A fixed steel pin carries a roller bearing on its end. This part holds the bearing's inner ring against the pin's shoulder. At one of its two places it also steadies the pin in a second support. Zero is the ring's outer face; measure outward.

- Ring bore 35 mm; its face reaches out to Ø46. The bearing's seal lies beyond that and must not be touched. The pin's end lies 0.3 mm below zero and has four M5 threads on a Ø22 circle, 16 deep.
- The bearing's housing surrounds the part with a Ø64 bore up to 16 mm. It swings about the pin and must not be touched.
- The second support is a plate from 18 to 29 mm with a Ø60 bore.
- About 3.4 kN acts across the part there under a standing load. At peaks the pin can carry everything alone.
- Nothing may stand out beyond the plate.
- 200 a year.

The part is two discs in one: a nose that presses on the ring, and a larger rim that centres in the plate. I turn it from 6061-T6 bar and part it off.

The nose is Ø44 and 17 long, so it stays on the ring's Ø46 face and clears the swinging Ø64 housing by 10 mm all round. The rim is Ø59.96 and runs from 17 to 27. That puts 9 mm of it in the plate and leaves it 2 mm below the plate's face.

Four M5 × 35 screws pass through, with their heads sunk 5.5 mm. About 13 mm of each holds in the pin. The load across the part goes through friction: at roughly 7 kN a screw and 0.15, four hold 4.2 kN. That is only a quarter over the standing load, so the screws have to be tightened to torque.

The part in FreeCAD (millimetres):

```python
"""Pin cap."""

import math
import FreeCAD as App
import Part
from FreeCAD import Vector

LEAD = 0.5  # lead-in chamfer of seats and spigots
PILOT_PLAY = 0.04
CLEAR = {3: 3.4, 4: 4.5, 5: 5.5, 6: 6.6, 8: 9, 10: 11, 12: 13.5, 16: 17.5, 20: 22}
SINK = {4: 8, 5: 10, 6: 11, 8: 14, 10: 17.5, 12: 20}
HEAD_W = 60
PIN_PCD = 22
PIN_CAP = 60
PIN_SEAT = 44
ROLLER_W = 28


def polar(r, angle):
    return r * math.cos(math.radians(angle)), r * math.sin(math.radians(angle))


def ring(count, pcd):
    return [polar(pcd / 2, k * 360 / count) for k in range(count)]


def chamfer_rim(shape, z, size):
    """Chamfers the circular edge at height z."""
    return shape.makeChamfer(size, [e for e in shape.Edges if abs(e.CenterOfMass.z - z) < 1e-4])


def sunk(spots, m, z0, head, z1):
    """A clearance hole from z0 to z1, counterbored so that the screw's head bears at head."""
    tools = []
    for x, y in spots:
        tools.append(Part.makeCylinder(CLEAR[m] / 2, z0 - z1, Vector(x, y, z1)))
        tools.append(Part.makeCylinder(SINK[m] / 2, z0 - head, Vector(x, y, head)))
    return tools


PIN_CAP_L = (HEAD_W - ROLLER_W) / 2 + 11


def make_pin_cap():
    seat = Part.makeCylinder(PIN_SEAT / 2, PIN_CAP_L - 10)
    seat = chamfer_rim(seat, 0, LEAD)

    flange = Part.makeCylinder((PIN_CAP - PILOT_PLAY) / 2, 10, Vector(0, 0, PIN_CAP_L - 10))
    flange = chamfer_rim(flange, PIN_CAP_L - 10, LEAD)
    flange = chamfer_rim(flange, PIN_CAP_L, 1)

    cap = seat.fuse(flange).removeSplitter()
    for tool in sunk(ring(4, PIN_PCD), 5, PIN_CAP_L, PIN_CAP_L - 5.5, 0):
        cap = cap.cut(tool)
    return cap.removeSplitter()


result = make_pin_cap()
Part.show(result)
```
